A cover is needed for the output side of an enclosed gearbox that stands in cement dust: it closes a 180 mm bore, backs up the taper roller bearing inside and carries a bought 115 × 140 × 12 mm lip seal, which fitters must be able to change without opening the gear case. Measured from the case face on the shaft axis, the bearing's cup ends 15 mm inside, with 1 mm of shims and 0.05 mm of play behind it, and six M12 threads lie on a 230 mm circle, the first 30° from the level joint of the case. The cup pushes outward with about 30 kN, the cover of the next shaft begins 113 mm from the axis on the input side, and we build 300 gearboxes a year with one such cover each.

The cover must take the bearing's thrust, hold the seal true to the shaft and come off with it. It is an iron sand casting, turned on its working faces and drilled in a jig.

The spigot is 179.9 mm across, so it centres the seal in the 180 mm bore. It reaches 13.95 mm in, which leaves the space asked for shims and play. Thrust passes from its rim through a 12 mm flange to the screws: 30,000 / 6 = 5,000 N each, or about 60 N/mm² on an M12.

The flange is 262 mm across, with a flat 111 mm from the axis that clears the next cover by 2 mm. The flat can stay as cast.

The seal seat is 12 mm deep and opens outward, with a ledge behind it. The ledge is open to 130 mm, so the back of an old seal can be reached and pressed out on the bench.

CAD program (CadQuery, mm):

```python
"""Output seal cover."""

import cadquery as cq

FACE_Y = 145  # the case face, from the middle of the gearbox
BEARING_OUTSIDE, BEARING_WIDTH = 180, 38  # 32024
CONE_Y = 92  # back of the bearing's inner ring, from the same middle
SHIM, END_PLAY = 1, 0.1  # the pack of DIN 988 shims behind each cup is made up, from 0.5 to 1.5, to leave the shaft this play when cold
RADIUS, LEFT = 131, 111
SCREW, CIRCLE, SCREWS, START = 12, 230, 6, 30
COVER = 12
SPIGOT_WALL, SPIGOT_PLAY = 8, 0.1
CLEARANCE = {8: 9, 10: 11, 12: 13.5}  # ISO 273
OUTPUT_SEAL = (115, 140, 12)

cup_back = CONE_Y + BEARING_WIDTH
spigot = cup_back + SHIM + END_PLAY / 2 - FACE_Y
r = (BEARING_OUTSIDE - SPIGOT_PLAY) / 2
hollow, seal = BEARING_OUTSIDE / 2 - SPIGOT_WALL, OUTPUT_SEAL[1] / 2
seat = COVER - OUTPUT_SEAL[2]


def circle_at(radius, z):
    """Picks the circular edge of this radius at this height."""
    return lambda e: (
        e.geomType() == "CIRCLE"
        and abs(e.radius() - radius) < 1e-3
        and abs(e.Center().z - z) < 1e-3
    )


# The flange lies on z = 0, and the spigot below it takes the thrust from the cup's shims.
plate = (
    cq.Workplane("XZ")
    .polyline([
        (seal + 0.5, COVER),
        (RADIUS, COVER),
        (RADIUS, 0),
        (r, 0),
        (r, spigot + 1),
        (r - 1, spigot),
        (hollow, spigot),
        (hollow - 0.5, seat - 5),
        (seal - 5, seat - 5),
        (seal - 5, seat),
        (seal, seat),
        (seal, COVER - 1.5),
    ])
    .close()
    .revolve(360, (0, 0, 0), (0, 1, 0))
)
plate = plate.edges().filter(circle_at(RADIUS, COVER)).fillet(3)
plate = plate.edges().filter(circle_at(r, 0)).fillet(0.4)
plate = plate.edges().filter(circle_at(hollow - 0.5, seat - 5)).fillet(2)
plate = plate.edges().filter(circle_at(seal, seat)).fillet(0.8)

flat = cq.Workplane("XY", origin=(-LEFT - RADIUS, 0, 0)).box(
    RADIUS, 2 * RADIUS, COVER, centered=(False, True, False)
)
cover_screws = (
    cq.Workplane("XY")
    .polarArray(CIRCLE / 2, START, 360, SCREWS)
    .circle(CLEARANCE[SCREW] / 2)
    .extrude(COVER)
)

result = plate.cut(flat).cut(cover_screws)
```
